This cover closes the right flank of a robotic pool cleaner, over track and wheels. Datum: floor at the machine's centre; x forward, y left, z up, in mm.

- Outer face: the supplied body skin, at most 203 from the middle.
- Seams of 0.5: front panel at y −104, rear panel at y −121, upper frame from z 183 (rear) over 188 (middle) to z 140 (front).
- Tub tabs, 11 × 2.2, at x −108, −35, 35 and 98, from z 20.3, reaching y −187.5.
- Screws 4.2 from above at x −80 and 86, y −157; they clamp whatever fills z 156 to 158.5.
- Screws 3.5 from below at x −72 and 52, y −180.5, through a ledge with its top at z 22.6.
- Handle guide: a band 26 high on radius 230 about x −23, z −39, ±11.3° about a line 6° forward of vertical, plus a round end of radius 13 beyond each.
- Rollers, 84 across, at x ±173, z 42; their 21 mm bush flanges end at y −191.5 and must not walk out.
- Sun, chlorine; 25,000 a year.

Sun and chlorine call for ASA, and the double-curved skin for injection moulding. The wall is 2.5 mm throughout.

The cover hooks on before it is screwed. Four slots of 11.6 × 2.8 mm take the tub's tabs with 0.3 mm at each side. Two lugs, 11 mm wide and 2.4 mm thick, fill the gap under the upper screws, so those screws hold this cover as well. Over their 27 mm of length the draft thickens them to 3.0 mm at the skin, which is more than the wall, so solid lugs would leave sink marks outside. Each lug therefore has a slot through it from below, against the skin, 8 mm wide and at least 1.2 mm deep; that leaves a web of 1.8 mm at each side. The skin leans inward over the lugs, so a slide from above couldn't form it. The slot's inner face is flat and upright, for a slide that draws straight down; the skin runs askew to it, so the slot deepens to nearly 4 mm toward the cover's middle.

The lower screws form their thread in two small blocks with 2.8 mm pilots. A slot thins each block where it meets the skin; a solid block there would leave a sink mark outside.

Inside each end a ring, 16 mm in bore and 19 mm outside, stands 0.4 mm off the bush's flange. It keeps the bush in place without a screw. The handle guide gets 0.6 mm of room all round. The ends are cut away round the rollers, which leaves only a narrow strip outside the wheels.

The part in build123d (millimetres):

```python
"""Right cover."""

import functools
import math
from bisect import bisect
from build123d import *

WALL = 2.5
DRAFT = 0.6
SEAM = 0.5          # gap between two covers
STATIONS = {3: (-1, 0, 1), 7: (-1, -0.8, -0.5, -0.18, 0.27, 0.65, 1)}
RINGS = [
    (-200, 200, 188, 20, (-44, -44, -44)),
    (-200, 200, 188, 20, (-28, -28, -28)),
    (-200, 200, 188, 20, (-12, -12, -8, -4, -8, -12, -12)),
    (-200, 200, 188, 20, (1, 3, 16, 25, 16, 5, 1)),           # skirt
    (-200, 200, 188, 20, (9, 12, 29, 41, 29, 16, 9)),
    (-201, 201, 188, 20, (14, 17, 35, 47, 35, 21, 14)),       # foot of the arch
    (-208, 208, 200, 20, (20, 24, 42, 55, 43, 29, 20)),       # its lower crest
    (-210, 210, 202, 18, (30, 34, 53, 66, 54, 40, 30)),
    (-211, 211, 203, 16, (45, 51, 74, 90, 75, 57, 45)),
    (-207, 207, 202, 14, (59, 66, 96, 114, 95, 73, 59)),
    (-204, 204, 201, 13, (67, 74, 106, 126, 104, 81, 67)),    # its upper crest
    (-199, 198, 194, 10, (79, 84, 113, 132, 111, 89, 79)),
    (-188, 193, 190, 7.5, (102, 107, 130, 146, 126, 109, 104)),  # aprons over the rollers
    (-160, 169, 187, 4.6, (123, 133, 150, 160, 148, 128, 117)),
    (-157, 168, 186, 3.7, (150, 158, 167, 173, 166, 147, 132)),
    (-156, 167, 185, 3.4, (178, 184, 147)),                   # foot of the band
    (-154, 166, 184, 3.4, (198, 198, 164)),
    (-150, 163, 179, 3.3, (216, 214, 182)),
    (-140, 153, 167, 3.2, (231, 226, 198)),
    (-124, 135, 147, 3.0, (242, 236, 215)),
    (-101, 109, 117, 2.7, (250, 245, 230)),
    (-76, 81, 85, 2.4, (255, 251, 241)),
    (-50, 52, 54, 2.1, (257.5, 255, 249.5)),
    (-24, 24, 24, 2, (258.5, 256.5, 254.5)),
]
SPOKES = (0, 0.22, 0.44, 0.62, 0.76, 0.86, 0.94)   # where each eighth of a ring is sampled
BAND_FOOT = [(-215, 183), (-105, 183, 400), (-50, 188), (0, 188), (55, 177), (128, 144, 130), (215, 140)]
LOBE = [(153, 16, 4), (160, 17, 10), (174, 13.5, 16), (186, 19.5, 4), (193, 19.5, 6), (214, 52, 27), (187, 75, 14), (187, 86), (215, 86)]     # round each track wheel
SKIRT = [(-x, *rest) for x, *rest in LOBE[::-1]] + [(-137, 21), (-134, 17.5), (123, 17.5), (126, 21)] + LOBE
FRONT_HALF = 104    # half width of the front panel and the front lid's tongue
REAR_HALF = 121
LIP_Z = 88          # lower edge of the aprons
ROLLER_MOUTH = [(60, -20), (60, LIP_Z - 0.5), (146, LIP_Z - 0.5, 8), (155, 92.5, 10), (182, 92.5, 22), (182, -20)]   # (half width, z)
TAB_X, TAB_Z, TAB_W = (-108, -35, 35, 98), 20.3, 11
ROLLER_X, ROLLER_R = 173, 42
SLOT_CENTRE, SLOT_R = (-23, -39), 230
SLOT_TILT, SLOT_SPAN = 6, 11.3      # its middle from the vertical, and half its length, in degrees
GUIDE_H = 26
PILOT, CLEAR = {2.9: 2.3, 3.5: 2.8, 4.2: 3.3}, {2.9: 3.2, 3.5: 3.9, 4.2: 4.6}
FRAME_SCREWS = (-80, 86)
FRAME_SCREW_Y = 157
COVER_LUG_Z, COVER_LUG_W = 156, 11     # the frame's screws pass through two lugs of each side cover
LUG_SLOT_Y = (178.2, 176.8)     # inner face of the slot between each lug and the skin
COVER_SCREWS, COVER_SCREW_Y = (-72, 52), 180.5     # two more are driven from below, between track and skirt
BUSH_D = 16
BUSH_Y1 = 190
SHELF_Y = 185


def through(xs, ys, x):
    """The value at x on a smooth curve through (xs, ys) that never overshoots them."""
    rates = [(b - a) / (q - p) for a, b, p, q in zip(ys, ys[1:], xs, xs[1:])]
    slopes = [rates[0], *(2 * p * q / (p + q) if p * q > 0 else 0 for p, q in zip(rates, rates[1:])), rates[-1]]
    k = min(max(bisect(xs, x) - 1, 0), len(xs) - 2)
    h = xs[k + 1] - xs[k]
    t = (x - xs[k]) / h
    return (1 + 2 * t) * (1 - t) ** 2 * ys[k] + t * (1 - t) ** 2 * h * slopes[k] + t * t * (3 - 2 * t) * ys[k + 1] + t * t * (t - 1) * h * slopes[k + 1]


def rounded(corners):
    """A closed wire through corners (u, v) or (u, v, radius)."""
    points, runs = [Vector(*c[:2]) for c in corners], []
    for k, (corner, p) in enumerate(zip(corners, points)):
        back, on = (points[k - 1] - p).normalized(), (points[(k + 1) % len(points)] - p).normalized()
        if len(corner) < 3 or corner[2] <= 0:
            runs.append((p, None, p))
            continue
        half = math.radians(back.get_angle(on)) / 2
        reach = corner[2] / math.tan(half)
        runs.append((p + back * reach, p + (back + on).normalized() * corner[2] * (1 / math.sin(half) - 1), p + on * reach))
    edges = []
    for (a, mid, b), (following, _, _) in zip(runs, runs[1:] + runs[:1]):
        edges += [Edge.make_three_point_arc(a, mid, b)] if mid is not None else []
        edges += [Edge.make_line(b, following)]
    return Wire(edges)


def outline(corners):
    """The face inside rounded(corners), looking up."""
    turn = sum(a[0] * b[1] - a[1] * b[0] for a, b in zip(corners, corners[1:] + corners[:1]))
    return Face(rounded(corners if turn > 0 else corners[::-1]))


def oblong(half, z0, z1, radius):
    return outline([(-half, z0, radius), (half, z0, radius), (half, z1, radius), (-half, z1, radius)])


def side(y):
    """The sketch plane (x, z) at this distance right of the middle; it faces outward."""
    return Plane.XZ.offset(y)


def across(x):
    """The sketch plane (y, z) at x."""
    return Plane.YZ.offset(x)


def slab(x0, x1, y0, y1, z0, z1):
    return Solid.make_box(abs(x1 - x0), abs(y1 - y0), abs(z1 - z0), Plane((min(x0, x1), min(y0, y1), min(z0, z1))))


def prism(face, plane, depth, draft=0.0):
    """A face laid on a plane and drawn out by depth (backward, if negative); it narrows by the draft."""
    face = plane * face.faces()[0]
    way = plane.z_dir * depth
    face = face if face.normal_at().dot(way) > 0 else -face
    return Solid.extrude_taper(face, way, draft) if draft else Solid.extrude(face, way)


def post(at, way, d, length, draft=0.0):
    """A round boss, pin or core pin of diameter d at its root."""
    plane = Plane(at, z_dir=way)
    return Solid.make_cone(d / 2, d / 2 - length * math.tan(math.radians(draft)), length, plane) if draft else Solid.make_cylinder(d / 2, length, plane)


def polar(r, degrees, about=(0, 0)):
    return about[0] + r * math.cos(math.radians(degrees)), about[1] + r * math.sin(math.radians(degrees))


def left(shape):
    return shape.mirror(Plane.XZ)


Y = Vector(0, 1, 0)
Z = Vector(0, 0, 1)


def ring_point(ring, u, v):
    rear, front, half, full, heights = ring
    size = (abs(u) ** full + abs(v) ** full) ** (1 / full)
    u, v, stations = u / size, v / size, STATIONS[len(heights)]
    z = through(stations, heights, u) if len(heights) > 3 else heights[1] + (heights[2] - heights[0]) / 2 * u + ((heights[2] + heights[0]) / 2 - heights[1]) * u * u
    return Vector((front + rear) / 2 + (front - rear) / 2 * u, -half * v, z)


@functools.cache
def skin_net():
    """Points and outward normals of the skin's right half, two rows to a ring."""
    eighth = [*SPOKES, 1]
    quarter = [(1, s) for s in eighth] + [(s, 1) for s in SPOKES[::-1]]
    ways = quarter + [(-u, v) for u, v in quarter[-2::-1]]

    def column(u, v):
        """Up the body: a curve that the rings steer."""
        steer = [ring_point(ring, u, v) for ring in RINGS]
        steer = [steer[0] * 2 - steer[1], *steer, steer[-1] * 2 - steer[-2]]
        points = []
        for a, b, c, d in zip(steer, steer[1:], steer[2:], steer[3:]):
            points += [((a + b * 4 + c) / 6, c - a), ((a + b * 23 + c * 23 + d) / 48, (c - b) * 5 + d - a)]
        return points + [(steer[-2], steer[-1] - steer[-3])]

    columns = []
    for u, v in ways:
        before, here, after = (column(u - turn * v, v + turn * u) for turn in (-0.01, 0, 0.01))
        columns.append([(p, up.cross(b[0] - a[0]).normalized()) for a, (p, up), b in zip(before, here, after)])
    return list(zip(*columns))


@functools.cache
def skin(depth=0.0):
    """The body as one solid, this far under its outer face."""
    net, wires, runs = skin_net(), [], [0.0]
    middle = [p for p, n in net[len(net) // 2 - 4]]
    for a, b in zip(middle, middle[1:]):
        runs.append(runs[-1] + (b - a).length)
    for k, row in enumerate(net):
        points = [p - n * depth for p, n in row]
        if k == 0:
            points = [Vector(p.X, p.Y, RINGS[0][4][0] - depth) for p in points]
        if k == len(net) - 1:
            points = [p - Z * depth for p, n in row]
        half = Edge.make_spline(points, [Y * (points[1].Y / runs[1]), Y * (points[-2].Y / (runs[-2] - runs[-1]))], parameters=runs, scale=False)
        wires.append(Wire([half, left(half)]))
    return Solid.make_loft(wires)


def band_foot(rise):
    return [(c[0], c[1] + rise, *c[2:]) for c in BAND_FOOT]


def slot_face(height, span=SLOT_SPAN):
    """The curved slot about its own middle; its arc's centre lies below."""
    with BuildSketch() as s:
        SlotArc(Edge.make_three_point_arc(*(polar(SLOT_R, 90 + a, (0, -SLOT_R)) for a in (span, 0, -span))), height)
    return s.face()


def slot_place():
    """Where the right guide lies; its y is the body's."""
    x, z = polar(SLOT_R, 90 - SLOT_TILT, SLOT_CENTRE)
    return Location((x, 0, z), (0, SLOT_TILT, 0))


def guide_room(by=0.0):
    return prism(slot_face(GUIDE_H + 1.2 + 2 * by), side(230), -460).moved(slot_place())


def roller_mouth(way):
    """The opening before a roller: way 1 in front, -1 behind."""
    return prism(outline([(-y, *rest) for y, *rest in ROLLER_MOUTH]), across(way * 145), way * 90)


def cover_holes():
    """Through the right cover's lugs, from above; and through its screw blocks, from below, with a slot that keeps the skin from sinking."""
    above = [post((x, -FRAME_SCREW_Y, COVER_LUG_Z - 1), Z, CLEAR[4.2], 5) for x in FRAME_SCREWS]
    below = [hole for x in COVER_SCREWS for hole in (post((x, -COVER_SCREW_Y, TAB_Z + 1), Z, PILOT[3.5], 13), slab(x - 2, x + 2, 0.9 - SHELF_Y, -SHELF_Y - 0.3, TAB_Z + 1, TAB_Z + 14))]
    return above, below


@functools.cache
def make_right_cover():
    with BuildPart() as reach:
        with BuildSketch(side(FRONT_HALF + SEAM / 2)):
            add(outline(SKIRT + band_foot(-SEAM / 2)[::-1]))
        extrude(amount=120)
        add([slab(-230, 0, 0, -REAR_HALF - SEAM / 2, 0, 250), roller_mouth(1), roller_mouth(-1), guide_room()], mode=Mode.SUBTRACT)
        with BuildSketch(side(170)):
            with Locations([(x, TAB_Z + 1.1) for x in TAB_X]):
                Rectangle(TAB_W + 0.6, 2.8)
        extrude(amount=40, mode=Mode.SUBTRACT)
    with BuildPart() as room:
        add(skin(WALL))
        for x, y in zip(FRAME_SCREWS, LUG_SLOT_Y):
            lug = prism(oblong(COVER_LUG_W / 2, COVER_LUG_Z + 0.04, COVER_LUG_Z + WALL - 0.04, 0), side(FRAME_SCREW_Y - 4.1), 36, -DRAFT).moved(Location((x, 0, 0)))
            add(lug - slab(x - 4, x + 4, -y, -190, COVER_LUG_Z - 1, COVER_LUG_Z + WALL + 1), mode=Mode.SUBTRACT)      # the slot keeps the skin from sinking
        for x in COVER_SCREWS:
            add(prism(oblong(3.7, TAB_Z + 2.4, TAB_Z + 12, 0), side(COVER_SCREW_Y - 3.6), 14, -DRAFT).moved(Location((x, 0, 0))), mode=Mode.SUBTRACT)
        keepers = [(x, -BUSH_Y1 - 1.9, ROLLER_R) for x in (-ROLLER_X, ROLLER_X)]
        add([post(at, -Y, BUSH_D + 3, 30, -1) - post(at, -Y, BUSH_D, 30, 1) for at in keepers], mode=Mode.SUBTRACT)      # they keep the bushes in their forks
    with BuildPart() as cover:
        add(reach.part)
        add(skin(), mode=Mode.INTERSECT)
        add(room.part, mode=Mode.SUBTRACT)
        add([hole for holes in cover_holes() for hole in holes], mode=Mode.SUBTRACT)
    return cover.part


result = make_right_cover()
```
